- Job: closes the larger front bay of a control cabinet that also carries a robot arm. It opens for service and lets cooling air in.
- Datum: y along the front from the cabinet's middle, z from the floor.
- Frame: 60 mm square posts centred at y = -733 and 245, front faces flush; bottom rail top at z = 90; top plate underside at z = 680. The next door starts at y = 247.
- Hinges: two, on the post at y = -733, at z = 220 and 560, with weld-on leaves for the door.
- Locks: two quarter-turn locks with 20 mm bodies at y = 179, z = 220 and 560.
- Mains isolator, fixed to the frame: centre y = 60, z = 500; recess 134 × 144 mm, rim 152 × 162 mm, just behind the door.
- Filter fan, carried by the door: centre y = -240, z = 510, air ring 114 mm across, four M4 threads on a 148 mm circle.
- Earth lead: M6 stud at y = -640, z = 300.
- Dusty hall; 40 a year.

The door carries only itself and a small fan, so a flat 2 mm sheet of S235 will do. It is laser cut and powder coated, with hinge leaves and earth stud welded on. The lock holes are cut at 20.5 mm: a coat of about 0.08 mm a side would close 20 mm holes to 19.8 mm, and the 20 mm lock bodies wouldn't go in. Coated, the holes measure 20.3 mm.

It measures 955 × 596 mm. It laps 9 mm over the hinge post, 28 mm over the lock post and 10 mm over the bottom rail, so three edges close against steel. A 4 mm gap remains under the top plate and another to the next door. The lock post backs the second, but nothing backs the first: between the posts 918 × 4 mm, or 37 cm², stands open, and dust drifts in whenever the fan rests. The designer of the cabinet's frame is therefore asked for a steel strip, 918 mm long, 20 mm deep and 3 mm thick, welded under the top plate between the posts and flush with their front faces. The door is drawn to lap it by 16 mm; without the strip, the gap stays open.

The isolator stays on the frame, so its wiring doesn't move with the door. A 140 × 150 mm opening clears the recess by 3 mm all round and still covers 6 mm of the rim.

The fan breathes through twelve slots of 52 × 8 mm, though its frame covers the ends of the outer ones. Slots keep the sheet whole across the fan, where one round opening would need a separate guard. Their corners are rounded to 3 mm.

CAD program (CadQuery, mm):

```python
"""Cabinet door."""

import cadquery as cq

CLEAR = {3: 3.4, 4: 4.5, 5: 5.5, 6: 6.6, 8: 9, 10: 11, 12: 13.5, 16: 17.5}  # ISO 273 medium
CABINET_TOP = 700
SHEET = 2
CABINET = (460, 765)
CABINET_TUBE = 60
CABINET_PLATE = 20
CABINET_FLOOR = 95
LEG_Y = CABINET[1] - SHEET - CABINET_TUBE / 2
DOOR_SEAM = 245
DOOR_LEVELS, HINGE_HOLES, LOCK_REACH = (220, 560), [(-15, -21), (15, -21)], 66
DOOR_EDGE = LEG_Y + HINGE_HOLES[0][1]
FAN_AT = (-240, 510)
ISOLATOR_AT = (60, 500)
DOOR_EARTH = (640, 300)


def sheet_plane():
    """The outer face of the door; its coordinates are y and z."""
    return cq.Workplane("YZ", origin=(-CABINET[0], 0, 0))


y0, y1 = -DOOR_EDGE, DOOR_SEAM - 2
z0, z1 = CABINET_FLOOR - 15, CABINET_TOP - CABINET_PLATE - 4

door = (
    sheet_plane()
    .center((y0 + y1) / 2, (z0 + z1) / 2)
    .rect(y1 - y0, z1 - z0)
    .extrude(SHEET)
    .edges("|X")
    .fillet(4)
)

earth = sheet_plane().center(-DOOR_EARTH[0], DOOR_EARTH[1]).circle(6.2 / 2).extrude(SHEET)

# lock bodies of 20, with room for the powder coat
locks = (
    sheet_plane()
    .pushPoints([(DOOR_SEAM - LOCK_REACH, level) for level in DOOR_LEVELS])
    .circle(20.5 / 2)
    .extrude(SHEET)
)

vents = (
    sheet_plane()
    .center(*FAN_AT)
    .rarray(60, 16, 2, 6)
    .rect(52, 8)
    .extrude(SHEET)
    .edges("|X")
    .fillet(3)
)

fan_holes = (
    sheet_plane()
    .center(*FAN_AT)
    .polarArray(148 / 2, 45, 360, 4)
    .circle(CLEAR[4] / 2)
    .extrude(SHEET)
)

isolator = (
    sheet_plane()
    .center(*ISOLATOR_AT)
    .rect(140, 150)
    .extrude(SHEET)
    .edges("|X")
    .fillet(4)
)

result = door.cut(earth).cut(locks).cut(vents).cut(fan_holes).cut(isolator)
```
